- Houses the bearings on which a glass lifter's pad frame turns.
- Datum: the tilt axis. Lengths run along the rotation axis, positive toward the glass.
- Head plate: S355, 12.7 mm thick, its face away from the glass at 34 mm, with a 110 mm hole. The hub is fixed to it.
- Bearings: two taper rollers, 60 x 95 x 23 mm, with the wide cone faces at -26 and 47 mm. Both cups are thrust toward each other with up to 20 kN.
- Seals: 95 mm outside and 8 mm wide, one beyond each bearing. The one toward the glass is fixed on the spindle and turns with it, and its lip rubs on the hub's bore.
- Room: the spindle's flange turns at 58 mm, and its locknut's washer at -37 mm.
- Load: 51 kN on the bearing toward the glass, 40 kN on the other.
- 60 a year; rain showers.

Both cups and both seals measure 95 mm outside, so one straight bore can serve them all. The hub is turned from S355 hollow bar, which saves drilling out the core and welds to the head plate. The bore is finished to 94.96 mm after welding, right through, so both seats share one axis. From 48 to 55 mm the turning seal's lip runs on it, so there it is polished to Ra 0.8 µm or finer, with no spiral left by the tool. The cup on that side is 0.04 mm tight and would score this face on its way in, so it is first chilled in dry ice, which shrinks it by 0.1 mm.

A straight bore has no shoulders. Two grooves, 98.5 mm in diameter and 3.15 mm wide, take standard circlips between the cups instead. Each groove offers a face of about 540 mm², so 20 kN presses on it with 37 MPa.

The body is 113 mm across, which leaves a 9 mm wall. At 34 mm it steps down to 109.9 mm, enters the plate's hole and seats on the plate's face away from the glass. The ends at -36 and 56 mm clear the washer by 1 mm and the flange by 2 mm.

CAD program (build123d, mm):

```python
"""Hub."""

from build123d import *

HEAD_Y = 34
HUB_R, HUB_PILOT, HUB_FRONT, HUB_REAR = 56.5, 110, -36, 56
BEARING_OUT = 95
BEARING_WIDE = 23
BEARING_Y = (-26, 47)
CUP_SEAT = BEARING_OUT - 0.04
HUB_CLIP_GROOVE, HUB_CLIP_WIDTH = 98.5, 3.15  # DIN 472, 95 x 3
HUB_CLIP_Y = (BEARING_Y[0] + BEARING_WIDE - 0.15, BEARING_Y[1] - BEARING_WIDE - 3)
CUT = Mode.SUBTRACT
ON_FACE = (Align.CENTER, Align.CENTER, Align.MIN)


def outline(*corners):
    """A polygon; a third number rounds that corner."""
    with BuildSketch() as sketch:
        Polygon(*[corner[:2] for corner in corners], align=None)
        for x, y, radius in (corner for corner in corners if len(corner) == 3):
            fillet(sketch.vertices().sort_by_distance((x, y, 0))[0], radius)
    return sketch.sketch


def turned(profile, mode=Mode.ADD):
    """Revolves a profile of (radius, z) about z."""
    revolve(Plane.XZ * outline(*profile), Axis.Z, mode=mode)


def disc(diameter, start, end, points=((0, 0),), mode=Mode.ADD):
    with Locations(*[(x, y, start) for x, y in points]):
        Cylinder(diameter / 2, end - start, align=ON_FACE, mode=mode)


HUB_PROFILE = [(CUP_SEAT / 2, HUB_FRONT + 1), (BEARING_OUT / 2 + 0.6, HUB_FRONT), (HUB_R - 1, HUB_FRONT), (HUB_R, HUB_FRONT + 1), (HUB_R, HEAD_Y), (HUB_PILOT / 2 - 0.05, HEAD_Y),
               (HUB_PILOT / 2 - 0.05, HUB_REAR - 1), (HUB_PILOT / 2 - 1, HUB_REAR), (BEARING_OUT / 2 + 0.6, HUB_REAR), (CUP_SEAT / 2, HUB_REAR - 1)]

with BuildPart() as part:
    turned(HUB_PROFILE)
    for y in HUB_CLIP_Y:
        disc(HUB_CLIP_GROOVE, y, y + HUB_CLIP_WIDTH, mode=CUT)

result = part.part
```
